A hip exoskeleton pushes on its wearer through a padded belt round a pelvis 340 mm wide and 225 deep, and this is the belt's outer cloth layer, with 6 mm foam bonded inside and a tape bound round the edge. Heights count from the hip axis: at the middle of the back three M4 screws in 9 mm spacers pass at 24, -5 and -17 mm, and at the front 50 mm webbing, centred at -26, is sewn to both ends and closes a gap of at least 100 mm. On each front diagonal, also at -26, a sewn loop of 38 mm webbing brings up to 265 N from the drive, upward or downward. The cloth meets sweat and daily bending, and 150 belts a year are made.

The belt must lie higher at the back than in front, yet be cut from flat cloth. The pattern is therefore a cranked band, 904 mm long, whose middle drops by 29 mm from back to front. Long curves lead from one height to the other, so there are no darts to sew.

At the back it is 68 mm high, enough to surround all three screws. In front it narrows to 50, the width of the webbing that is sewn there. The loop's 265 N pulls across the band, so it enters over the loop's 38 mm width: that is 7.0 N per millimetre of cloth, and I use a 2 mm fabric.

Three 9 mm holes let the spacers through, so the screws clamp on metal and don't crush the padding. The pieces are knife-cut, which needs no tool for another size. The front corners are rounded to 12 mm, so that the binding tape goes round them.

The model, in CadQuery:

```python
"""Waist belt."""

from math import atan2, degrees, dist, tan
import cadquery as cq

BELT_CLOTH_T, FOAM_T = 2, 6
BINDING_T = 0.5
BELT_T = BELT_CLOTH_T + FOAM_T + 2 * BINDING_T
BELT_Y = -117
BELT_PLAN, BELT_R = [(60, 116), (111, 116), (175, 54), (175, -79), (133, BELT_Y)], 48
BELT_PATTERN = [(0, -31), (150, -31), (290, -51), (452, -51), (452, -1), (305, -1), (155, 37), (0, 37)]
PATTERN_R, END_R = 200, 12
BELT_SCREWS = [(0, z) for z in (-46, -17, -5, 24)]
BELT_SPACER_D = 9


def rolled(place, angle):
    """Where a flat pattern lies that is rolled so far into a bend."""
    return place * cq.Location((0, 0, -BELT_R)) * cq.Location((0, 0, 0), (0, 1, 0), degrees(angle)) * cq.Location((0, 0, BELT_R))


def spot(place, *point):
    return cq.Vector(*(place * cq.Location(point)).toTuple()[0])


# heights of the cloth's two faces above the belt's way
face = BELT_T / 2 - BINDING_T
between = face - BELT_CLOTH_T

# the right half of the cloth, laid flat
pattern = cq.Workplane("XY", origin=(0, 0, between)).polyline(BELT_PATTERN).close().extrude(BELT_CLOTH_T)
pattern = pattern.edges("|Z").edges(cq.selectors.BoxSelector((100, -100, 0), (400, 100, 10))).fillet(PATTERN_R)
pattern = pattern.edges("|Z and >X").fillet(END_R)


def ruling(x):
    """The lower and upper edge of the flat pattern at x."""
    z = (face + between) / 2
    line = pattern.val().intersect(cq.Edge.makeLine(cq.Vector(x, -200, z), cq.Vector(x, 200, z)))
    heights = [v.Y for v in line.Vertices()]
    return min(heights), max(heights)


plan = [(0, BELT_Y), *BELT_PLAN[::-1]]
headings = [atan2(b[1] - a[1], b[0] - a[0]) for a, b in zip(plan, plan[1:])]
bends = [b - a for a, b in zip(headings, headings[1:])] + [0]
ends = ["not >X", *["not |X"] * (len(bends) - 2), "not <X"]  # leaves out the faces where flats meet bends

place = cq.Location(cq.Plane((0, BELT_Y, 0), (1, 0, 0), (0, -1, 0)))
x, trimmed, skin = 0, 0, []
for a, b, bend, kept in zip(plan, plan[1:], bends, ends):
    # flat stretch
    tangent = BELT_R * tan(bend / 2)
    run = dist(a, b) - trimmed - tangent
    flat = pattern.intersect(cq.Workplane("XY").box(run, 400, 40, centered=(False, True, True)).translate((x, 0, 0)))
    skin += [side.moved(place * cq.Location((-x, 0, 0))) for side in flat.faces(kept).vals()]
    place, x, trimmed = place * cq.Location((run, 0, 0)), x + run, tangent

    # bend
    if bend:
        fan = []
        for n in range(13):
            low, high = ruling(x + BELT_R * bend * n / 12)
            section = [(low, face), (high, face), (high, between), (low, between)]
            fan.append([spot(rolled(place, bend * n / 12), 0, y, z) for y, z in section])
        rails = [cq.Edge.makeSpline([section[k] for section in fan], parameters=list(range(13))) for k in range(4)]
        skin += [cq.Face.makeRuledSurface(rails[k - 1], rails[k]) for k in range(4)]
        place, x = rolled(place, bend), x + BELT_R * bend

half = cq.Workplane(obj=cq.Solid.makeSolid(cq.Shell.makeShell(skin)))
belt = half.union(half.mirror("YZ"))

spacers = (
    cq.Workplane("XZ", origin=(0, BELT_Y, 0))
    .pushPoints(BELT_SCREWS[1:])
    .circle(BELT_SPACER_D / 2)
    .extrude(10, both=True)
)
result = belt.cut(spacers)
```
